Pilots fold a quadcopter's limbs by pulling a spring latch with two fingers, one at each end of its cross pin. Design the grip for those ends.

- The pin ends in an M3 stud 6 mm long. Its first 1.2 mm is relieved, and the grip seats on the pin's flat shoulder.
- The shoulder stands 0.2 mm outside the hinge's cheek, along which the grip slides 6.2 mm.
- A plate lies 9 mm above the stud's axis, and fingers need room under it.
- The spring pulls with up to 8 N, shared by two grips, at right angles to the stud.
- It must be easy to spot among black parts, with no sharp thread end exposed.
- Used outdoors; 12,000 a year.

Four newtons is a light pull, so feel and cost settle this part. It is a plain round piece that a lathe makes complete from bar: turned, tapped, parted off and faced on its seat. Aluminium 6061-T6 is light and takes a red anodised colour, which shows up against black.

The diameter is 8 mm, which leaves 5 mm to the plate above. The length is 7.5 mm, about what a fingertip needs. A rounded waist, 6.4 mm at its smallest, keeps the finger from slipping off the end. The edges have 0.4 mm chamfers.

The M3 thread runs 6 mm from the seat, and the outer end has a recess 4.5 mm wide and 1.5 mm deep. The stud therefore ends at the recess's floor, where no finger meets it. The flat inner face seats on the pin's shoulder, so the 0.2 mm gap to the cheek stays.

The model, in CadQuery:

```python
"""Knob."""

import cadquery as cq

M3 = 3
KNOB_D, KNOB_L, KNOB_WAIST_D, KNOB_WAIST_R, KNOB_RECESS = 8, 7.5, 6.4, 2, (4.5, 1.5)

waist = (
    cq.Workplane("XZ")
    .moveTo(KNOB_WAIST_D / 2 + KNOB_WAIST_R, KNOB_L / 2)
    .circle(KNOB_WAIST_R)
    .revolve(360, (0, 0, 0), (0, 1, 0))
)

knob = (
    cq.Workplane("XY")
    .circle(KNOB_D / 2)
    .extrude(KNOB_L)
    .edges("%CIRCLE")
    .chamfer(0.4)
    .cut(waist)
    .faces(">Z")
    .workplane(origin=(0, 0, KNOB_L))
    .cboreHole(M3, KNOB_RECESS[0], KNOB_RECESS[1])
)

result = knob
```
